- Passes a servo's turn to a steering-fin shaft in an underwater vehicle.
- Datum: the servo's top face; heights in mm along the common axis.
- Servo spline: 25 teeth, 5.9 across, from 0 to 3.2.
- Fin shaft: 7.96 across, its end at 4.0. A cross pin 2.5 × 14 is centred at 7.5.
- A retaining clip on the shaft, 12 across, starts at 10.15 and closes off the space.
- Shaft and pin arrive along the axis after the servo is in place; nobody can reach a screw then.
- Torque: 0.3 N m working, 0.8 N m at stall, over ±30°. Play shows directly in the fin's angle.
- Dry air. 160 a year.

With no access for a screw, the joint has to plug together. I use a turned brass sleeve with a splined socket at one end and an open slot at the other. Free-cutting brass suits the small bore and fine teeth.

The sleeve is 15 mm across, so both ends of the 14 mm pin bear within it. The slot is 2.53 wide on a 2.5 pin: 0.03 of play at 7 mm radius is about 0.25° in all. A flared mouth helps the pin find it. The slot's floor lies 0.15 below the pin, so the shaft doesn't press the sleeve onto the servo.

An 8 mm bore centres the shaft, and the spline engages over 2.5 mm beyond its lead-in. The sleeve runs from 0.3 to 9.9. That leaves 0.3 to the servo and 0.25 to the clip. The pin stops the sleeve first, after 0.15, so servo and pin together keep it in without a fastener.

The part in build123d (millimetres):

```python
"""Fin coupler. It plugs onto the servo's spline and the shaft's cross pin, and is shut in between the two.

Z runs along the common axis, and the servo's top face lies at Z 35.
"""

from math import cos, radians, sin
from build123d import *

STOCK_D = 8
COUPLER_R, COUPLER_FOOT, COUPLER_TOP = 7.5, 35.3, 44.9
COUPLER_SLOT_W = 2.53
COUPLER_SLOT_Z = 41.1
COUPLER_LEAD = 0.5
SPLINE_R = 2.95
SPLINE_ROOT_R = 2.7
SPLINE_TEETH = 25
SPLINE_TOP = 38.2


def outline(*points):
    """A closed sketch through corners (u, v) or (u, v, chamfer), with arcs where ("via", point) stands between two."""
    with BuildSketch() as sketch:
        with BuildLine():
            last, middle = points[0][:2], None
            for point in (*points[1:], points[0]):
                if point[0] == "via":
                    middle = point[1]
                    continue
                if middle:
                    ThreePointArc(last, middle, point[:2])
                else:
                    Line(last, point[:2])
                last, middle = point[:2], None
        make_face()
        for u, v, size in (p for p in points if len(p) == 3):
            chamfer(sketch.vertices().sort_by_distance((u, v))[0], size)
    return sketch.sketch


def polar(radius, clock, height=0):
    """A point (u, v) at a radius and an angle in degrees from +v toward -u, about a centre at that height."""
    return (-radius * sin(radians(clock)), height + radius * cos(radians(clock)))


def spline_points():
    return [polar(SPLINE_ROOT_R if k % 2 else SPLINE_R, k * 180 / SPLINE_TEETH) for k in range(2 * SPLINE_TEETH)]


def fin_coupler_section():
    step = SPLINE_TOP + 0.2
    return outline((COUPLER_FOOT, SPLINE_ROOT_R, 0.4), (COUPLER_FOOT, COUPLER_R), (COUPLER_TOP, COUPLER_R, 0.4), (COUPLER_TOP, STOCK_D / 2, 0.5),
        (step, STOCK_D / 2), (step, SPLINE_ROOT_R))


half, knee = COUPLER_SLOT_W / 2, COUPLER_TOP - COUPLER_LEAD
flank = [(half, COUPLER_SLOT_Z), (half, knee), (half + COUPLER_LEAD + 1, COUPLER_TOP + 1)]
with BuildPart() as coupler:
    revolve(Plane.ZX * fin_coupler_section(), Axis.Z)
    with BuildSketch(Plane.XY.offset(COUPLER_FOOT)):
        Polygon(*spline_points(), align=None)
    extrude(amount=5, mode=Mode.SUBTRACT)
    extrude(Plane.YZ * outline(*flank, *[(-y, z) for y, z in flank[::-1]]), COUPLER_R + 1, both=True, mode=Mode.SUBTRACT)

result = coupler.part
```
